- Keeps a pivot bearing's outer ring down in its slide, while the inner ring turns a few degrees with the table.
- Datum: the bearing's top face, on its axis.
- Outer ring: 36 mm outside, 28.2 inside at this face. Inner ring: up to 27.2 mm across. The bearing stands 0.2 mm proud of the slide.
- Slide: 44 mm square, corner radius 4, M3 threads at (±16.5, ±16.5).
- A turning spigot passes through, 26 mm thick; its 36 mm head begins 4 mm above the datum and is already there when the screws go in.
- Worst lift on the bearing: 265 N.
- Needed: 240 a year, without dies.

The head 4 mm above the bearing limits the thickness, so I use 3 mm cold-rolled DC01 sheet, which leaves 1 mm for the head to turn over. The outline is laser-cut to the slide's own 44 mm square with 4 mm corners.

The bore is 30 mm. It leaves a contact about 2.6 mm wide on the outer ring, inside that ring's edge chamfer, and clears the inner ring by 1.4 mm and the spigot by 2. Because the bearing stands 0.2 mm proud, the ring presses on it and not on the slide.

Four M3 screws share the lift at 66 N each. They stand 23.3 mm from the axis, 5.3 outside the spigot's head, so a key reaches them with the pivot in place. Their holes are drilled 3.4 and countersunk to 6.8. The sink is 1.7 deep, which leaves 1.3 mm of straight hole under the head.

The part in CadQuery (millimetres):

```python
"""Clamp ring."""

import cadquery as cq

CLEAR = {2.5: 2.9, 3: 3.4, 4: 4.5, 5: 5.5, 6: 6.6}
COUNTERSINK = {3: 6.8, 4: 9}  # for ISO 10642 heads


def grid(x, y):
    """Four places, mirrored about both axes."""
    return [(-x, -y), (x, -y), (x, y), (-x, y)]


CROSS_S, CROSS_R = 44, 4  # the slide's own square and corner radius
RECESS_D = 30
CLAMP_T = 3
CLAMP_SCREWS = grid(16.5, 16.5)

clamp = (
    cq.Workplane("XY")
    .box(CROSS_S, CROSS_S, CLAMP_T, centered=(True, True, False))
    .edges("|Z")
    .fillet(CROSS_R)
    .faces(">Z")
    .workplane(origin=(0, 0, 0))
    .hole(RECESS_D)
    .pushPoints(CLAMP_SCREWS)
    .cskHole(CLEAR[3], COUNTERSINK[3], 90)
)

result = clamp
```
